- Keeps a swivelling water nozzle in its socket on a pool cleaner's ASA manifold.
- All sizes from the ball's centre, rearward positive.
- Socket: 20 mm outside, ending at 0.5 with a 0.6 mm chamfer round its outer edge; the manifold's body begins at −5.2.
- Nozzle: a 14 mm ball with an 8 mm spout, tapering slightly, that must tilt 18° each way and no further.
- An O-ring ahead of the ball pushes it rearward. Water at 2.6 bar adds at most 40 N, taken over the whole ball.
- The owner turns the nozzle by hand, and it must not rattle.
- It is never taken off again. Wet, chlorinated, 5 to 45 °C.
- 100,000 a year.

Since the cap stays on for good, I cement it, and ASA matches the socket. A skirt reaches forward to −4.8, just clear of the manifold's body. With the socket's chamfer starting at −0.1 the joint is 4.7 mm long: π × 20 × 4.7 = 295 mm², so 40 N shears it at 0.14 MPa.

A cone, sloping 22° to the axis, bears on the ball about 2.6 mm behind its centre. It holds the ball on a ring of contact against the O-ring, which removes play and gives the friction that keeps the aim.

Behind the cone a lip 2 mm thick runs out to 6.7 mm, with a 12.5 mm opening. The spout's side meets its edge at 18°. Every inner face opens forward, so the cap is injection moulded on one plain core.

CAD program (FreeCAD, mm):

```python
"""Thrust cap."""

import FreeCAD as App
import Part
from FreeCAD import Vector
from math import cos, radians, sin, tan

DRAFT, BORE_DRAFT = 1.0, 0.6
RIB_FILLET = 0.6
BALL_X = -119
BALL_D = 14
SOCKET_D = 20


def lean(height, angle=DRAFT):
    """What a drafted face moves over a height."""
    return abs(height) * tan(radians(angle))


def turned(points):
    """The half section (radius, height) of a piece that is round about Z; a third number rounds that corner."""
    corners = [Vector(p[0], 0, p[1]) for p in points]
    starts, ends, arcs = [], [], []
    for i, (p, corner) in enumerate(zip(points, corners)):
        if len(p) > 2 and p[2] > 0:
            back = (corners[i - 1] - corner).normalize()
            ahead = (corners[(i + 1) % len(corners)] - corner).normalize()
            half = back.getAngle(ahead) / 2
            inward = (back + ahead).normalize()
            start = corner + back * (p[2] / tan(half))
            end = corner + ahead * (p[2] / tan(half))
            middle = corner + inward * (p[2] / sin(half) - p[2])
            arcs.append(Part.Arc(start, middle, end).toShape())
        else:
            start = end = corner
            arcs.append(None)
        starts.append(start)
        ends.append(end)
    edges = []
    for i, arc in enumerate(arcs):
        if arc:
            edges.append(arc)
        edges.append(Part.LineSegment(ends[i], starts[(i + 1) % len(starts)]).toShape())
    return Part.Face(Part.Wire(edges))


SOCKET_END = -BALL_X + 0.5
CAP_SKIRT, CAP_LIP, CAP_LIP_T = 4.8, 6.7, 2  # the nozzle meets the lip at the end of its aim


def make_thrust_cap():
    """Drawn about the ball's centre and cemented on the socket; its cone holds the ball against the O-ring, and its lip stops the nozzle before the ball's mouth reaches that ring."""
    r, seat, floor = SOCKET_D / 2, BALL_D / 2 + 0.02, SOCKET_END + BALL_X
    cone = lambda z: (seat - z * sin(radians(22))) / cos(radians(22))
    bore, less = cone(3.2), lean(CAP_LIP - 3.2, BORE_DRAFT)
    lip = [(bore + CAP_LIP_T, 3.2, RIB_FILLET), (bore + CAP_LIP_T - less, CAP_LIP, RIB_FILLET), (bore - less, CAP_LIP)]
    section = turned([(r + 0.09, -CAP_SKIRT), (r + 2.4, -CAP_SKIRT), (r + 2.2, 3.2, 1.2), *lip, (bore, 3.2), (cone(floor), floor), (r, floor, 0.5)])
    return section.revolve(Vector(0, 0, 0), Vector(0, 0, 1), 360)


result = make_thrust_cap()
Part.show(result)
```
